The sliding member of a half-ton hand press. Heights are from its foot, in the closed position; from there it moves 48 mm up and 73 mm down.

- Guide: a channel 19.1 mm wide, from 52 to 120 mm up.
- Drive: pinion of module 2, 13 teeth, 20°, profile shift 0.5, tip diameter 31.5 mm; its axis is 21.5 mm behind the ram's axis and 81 mm up. A tooth gap must be centred 78.05 mm up to set the handle's angle.
- Wear plate: bears on the front face from 64 to 108 mm up, and must stay covered at both ends of travel.
- Stop: a 5.5 mm dog, 86 mm up and 4.5 mm in front of the axis, reaches in from the left flank, seen from the front, to 6.5 mm from the axis. It ends the travel both ways.
- Tools: plain 10 mm shanks, 16 mm long, held in the foot.
- Load: 4.45 kN down, 1.6 kN forward from the teeth.
- Oiled, indoors; 2,000 a year.

A 19 mm square bar fills the channel with 0.1 mm of play. I use 42CrMo4, quenched and tempered, because the teeth see about 1,420 MPa of flank pressure; the rack is then induction hardened and the four sides ground.

- Travel brings 33 to 154 mm of the ram past the pinion. Twenty-two gaps, centred from 27.8 to 159.7 mm, cover that.
- At the lowest point the wear plate reaches 181 mm up the ram, so the ram is 184 mm long.
- Teeth 4.5 mm deep leave 14.5 mm behind the roots.
- The stop groove is 6 mm wide, 3.5 deep and 126.5 long: 48 + 73 mm of travel plus the dog. The dog keeps 0.5 mm off its floor.
- The socket is reamed to 10.05 mm, 18 deep, and ends below the rack. An M4 screw through its 4.5 mm wall clamps the shank and sits below the flank.

CAD program (FreeCAD, mm):

```python
"""Ram. Along z from its foot, with the rack toward +x."""

import FreeCAD as App
import Part
from FreeCAD import Vector
from math import pi, radians, tan

HEAD_LOW = 142
HEAD_TOP = 210
HEAD_Z = (HEAD_LOW + HEAD_TOP) / 2
TABLE_Z = 33
MODULE = 2
TEETH = 13
PRESSURE = 20
PITCH, PITCH_R, TOOTH_H = pi * MODULE, MODULE * TEETH / 2, 2.25 * MODULE
ROOT_FILLET = 0.3 * MODULE
RAM_W = 19
RAM_L = 184
RACK_GAPS, RACK_PLAIN = 22, 24  # the plain length at the top is kept to the nearest tooth
SOCKET_D, SOCKET_L, SOCKET_SCREW_Z = 10.05, 18, 8  # reamed for plain 10 mm tool shanks, m6 or under
RISE, DROP = 48, 73  # the stroke above the closed blocks, and below that with both taken off
GROOVE_X, GROOVE_W, GROOVE_DEPTH, GROOVE_R = -4.5, 6, 3.5, 0.5  # in the flank toward +y, the left one seen from the front; its ends meet the stop screw before the rack runs out
PINION_Z = 171
LEVER_ANGLE = 13
DIE_H = 24
BLOCK_H = 33
M4 = 4
DOG_D = 5.5
EDGE, DRILL_POINT = 0.5, 140
DIE_TOP = TABLE_Z + DIE_H
RAM_Z = DIE_TOP + BLOCK_H
TRAVEL_PER_DEGREE = radians(PITCH_R)
MESH = PINION_Z - RAM_Z - LEVER_ANGLE * TRAVEL_PER_DEGREE  # a gap of the rack, from the ram's foot
TOP_GAP = MESH + PITCH * round((RAM_L - RACK_PLAIN - MESH) / PITCH)
GROOVE_L = RISE + DROP + DOG_D
GROOVE_Z = HEAD_Z - RAM_Z + (DROP - RISE) / 2  # its middle, from the ram's foot


def point_length(d):
    return d / 2 / tan(radians(DRILL_POINT / 2))


slope, root = tan(radians(PRESSURE)), RAM_W / 2 - TOOTH_H
wide, narrow = PITCH / 4 + MODULE * slope, PITCH / 4 - (TOOTH_H - MODULE) * slope

profile = [(root, -narrow), (RAM_W / 2, -wide), (RAM_W / 2, wide), (root, narrow), (root, -narrow)]
gap = Part.Face(Part.makePolygon([Vector(x, -RAM_W, z) for x, z in profile])).extrude(Vector(0, 2 * RAM_W, 0))
root_edges = [e for e in gap.Edges if abs(e.CenterOfMass.x - root) < 1e-6 and e.Length > RAM_W]
gap = gap.makeFillet(ROOT_FILLET, root_edges)
gaps = [gap.translated(Vector(0, 0, TOP_GAP - k * PITCH)) for k in range(RACK_GAPS)]

# the socket, with its chamfered mouth and the drill's point
socket = Part.makeCylinder(SOCKET_D / 2, SOCKET_L).multiFuse([
    Part.makeCone(SOCKET_D / 2 + EDGE, SOCKET_D / 2, EDGE),
    Part.makeCone(SOCKET_D / 2, 0, point_length(SOCKET_D), Vector(0, 0, SOCKET_L)),
])
socket_screw = Part.makeCylinder(M4 / 2, RAM_W, Vector(0, 0, SOCKET_SCREW_Z), Vector(0, 1, 0))

floor = RAM_W / 2 - GROOVE_DEPTH
left, right = GROOVE_X - GROOVE_W / 2, GROOVE_X + GROOVE_W / 2
low, high = GROOVE_Z - (GROOVE_L - GROOVE_W) / 2, GROOVE_Z + (GROOVE_L - GROOVE_W) / 2
slot = Part.Wire([
    Part.LineSegment(Vector(right, floor, low), Vector(right, floor, high)).toShape(),
    Part.Arc(
        Vector(right, floor, high),
        Vector(GROOVE_X, floor, high + GROOVE_W / 2),
        Vector(left, floor, high),
    ).toShape(),
    Part.LineSegment(Vector(left, floor, high), Vector(left, floor, low)).toShape(),
    Part.Arc(
        Vector(left, floor, low),
        Vector(GROOVE_X, floor, low - GROOVE_W / 2),
        Vector(right, floor, low),
    ).toShape(),
])
groove = Part.Face(slot).extrude(Vector(0, GROOVE_DEPTH, 0))
groove = groove.makeFillet(GROOVE_R, [e for e in groove.Edges if abs(e.CenterOfMass.y - floor) < 1e-6])

ram = Part.makeBox(RAM_W, RAM_W, RAM_L, Vector(-RAM_W / 2, -RAM_W / 2, 0))
ram = ram.makeFillet(EDGE, [e for e in ram.Edges if abs(e.CenterOfMass.z - RAM_L / 2) < 1e-6])

result = ram.cut(gaps).cut(socket).cut(socket_screw).cut(groove).removeSplitter()
Part.show(result)
```
